Please design a cover for the valves on a robot's moving arm. They sit on an upright plate, 394 mm high; it ends 61 mm left of their middle line, so nothing may stick out on the left. On the right a moving energy chain passes, its near side 64.5 mm from that line; it comes from above and ends 94 mm below the middle. The valves and a circuit board fill about 100 x 245 mm, up to 153 mm above the middle. The units stand up to 52 mm tall, but near the middle line hoses loop out to 78 mm from the plate.

Hoses and leads leave on the right, towards the arm, in a bundle up to 45 mm wide and 30 mm high, about 145 mm below the middle. People's heads come close to the moving arm during set-up, so no sharp edges. Oil mist, and service every few months. Quantity: 400 a year.

Hoses need depth only near the middle line, so the front can be round: 85 mm deep with 42 mm radii along both edges. That also leaves nothing sharp on the front to meet a head. Left square, the upper edges of the ears and the outer edges of the cable way would still meet one, which the brief rules out, so they have a 1 mm radius.

It is a moulded ABS trough, 122 x 360 mm, with 3 mm walls throughout and 1.5 degrees of draft. Inside, 82 mm clears the hose loops by 4 mm.

There is no room for fixings at the left, nor at the right, where the chain passes 3.5 mm from the cover and the hoses leave below its end, so the two ears are at the top and bottom ends. They are 4 mm thick with a 4.5 mm hole each, and stay within the 394 mm plate. Two screws free the cover for service.

The cable way, 50 x 34 mm, is open to the rim. Its upper corners have a 3 mm radius, so that the rounded edge runs on round them; they begin 31 mm up, above the 30 mm bundle. The cover lifts off without unplugging anything, and the notch needs no slide in the mould if the tool parts along it.

The model, in FreeCAD:

```python
"""Valve cover, lying on its rim: x is to the right, y up the plate and z away from it. The origin is on the plate, on the middle line at mid-height."""

import math
import FreeCAD as App
import Part
from FreeCAD import Vector

CLEAR = {3: 3.4, 4: 4.5, 5: 5.5, 6: 6.6, 8: 9, 10: 11}
WALL, DRAFT = 3, 1.5  # mm, degrees
MOULD_EAR_W, MOULD_EAR_T = 14, 4
EDGE_R = 1  # on the ears and the cable way, where a head can meet them
VALVE_W = 122
VALVE_H = 360
VALVE_D = 85
VALVE_ROUND = 42
VALVE_NOTCH = (-145, 50, 34)


def slab(corners, along):
    return Part.Face(Part.makePolygon(corners + corners[:1])).extrude(along)


def rounded_rectangle(length, width, radius, z):
    x, y = length / 2 - radius, width / 2 - radius
    centres = [(x, y), (-x, y), (-x, -y), (x, -y)]
    arcs = [Part.makeCircle(radius, Vector(cx, cy, z), Vector(0, 0, 1), 90 * i, 90 * i + 90)
            for i, (cx, cy) in enumerate(centres)]
    edges = []
    for arc, following in zip(arcs, arcs[1:] + arcs[:1]):
        edges += [arc, Part.makeLine(arc.Vertexes[-1].Point, following.Vertexes[0].Point)]
    return Part.Wire(edges)


VALVE_EARS = [(0, side * (VALVE_H / 2 + 7), side * 90) for side in (-1, 1)]


def ears(places, thickness):
    lean = thickness * math.tan(math.radians(DRAFT))
    length, width, radius = MOULD_EAR_W + 2.5, MOULD_EAR_W, 2
    lug = Part.makeLoft([rounded_rectangle(length, width, radius, 0),
                         rounded_rectangle(length - 2 * lean, width - 2 * lean, radius - lean, thickness)], True, True)
    lug = lug.makeFillet(EDGE_R, [e for e in lug.Edges if e.BoundBox.ZMin > thickness - 0.01])
    lug = lug.translated(Vector(-1.25, 0, 0))  # their round roots lie within the wall
    return [lug.rotated(Vector(0, 0, 0), Vector(0, 0, 1), turn).translated(Vector(x, y, 0)) for x, y, turn in places]


def notch(x, middle, width, height):
    """A cable way, open to the rim, with round upper corners. The cut runs on below the rim."""
    lean = height * math.tan(math.radians(4))
    way = slab([Vector(x, middle - width / 2 - lean, -height), Vector(x, middle + width / 2 + lean, -height),
                Vector(x, middle + width / 2 - lean, height), Vector(x, middle - width / 2 + lean, height)],
               Vector(5 * WALL, 0, 0))
    return way.makeFillet(WALL, [e for e in way.Edges if e.BoundBox.XLength > WALL and e.BoundBox.ZMin > 0])


def valve_cover_body(inset):
    """A drafted trough with a round front."""
    lean = math.tan(math.radians(DRAFT))
    half, depth, length = VALVE_W / 2 - inset, VALVE_D - inset, VALVE_H / 2 - inset
    body = slab([Vector(-half, -VALVE_H, 0), Vector(half, -VALVE_H, 0),
                 Vector(half - lean * depth, -VALVE_H, depth), Vector(lean * depth - half, -VALVE_H, depth)],
                Vector(0, 2 * VALVE_H, 0))
    body = body.makeFillet(VALVE_ROUND - inset, [e for e in body.Edges
                                               if e.BoundBox.ZMin > depth - 0.01 and e.BoundBox.YLength > length])
    # the end walls lean inwards too
    low, high = length + lean * depth, length - 2 * lean * depth
    between_ends = slab([Vector(-VALVE_W, -low, -depth), Vector(-VALVE_W, low, -depth),
                         Vector(-VALVE_W, high, 2 * depth), Vector(-VALVE_W, -high, 2 * depth)],
                        Vector(2 * VALVE_W, 0, 0))
    body = body.common(between_ends)
    return body.makeFillet(6 - inset, [e for e in body.Edges if e.BoundBox.YLength < 5 and e.BoundBox.ZMax > 1])


def valve_cover_outside():
    return valve_cover_body(0).multiFuse(ears(VALVE_EARS, MOULD_EAR_T)).removeSplitter()


def valve_cover_inside():
    inside = valve_cover_body(WALL).fuse(notch(VALVE_W / 2 - 3 * WALL, *VALVE_NOTCH))
    holes = [Part.makeCylinder(CLEAR[4] / 2, MOULD_EAR_T, Vector(x, y, 0)) for x, y, _ in VALVE_EARS]
    return inside.multiFuse(holes).removeSplitter()


def make_valve_cover():
    cover = valve_cover_outside().cut(valve_cover_inside())
    middle, width, _ = VALVE_NOTCH  # the cable way's edges on the outside of the right wall
    return cover.makeFillet(EDGE_R, [e for e in cover.Edges if e.BoundBox.XMin > (VALVE_W - WALL) / 2
                                     and abs(e.CenterOfMass.y - middle) < width / 2])


result = make_valve_cover()
Part.show(result)
```
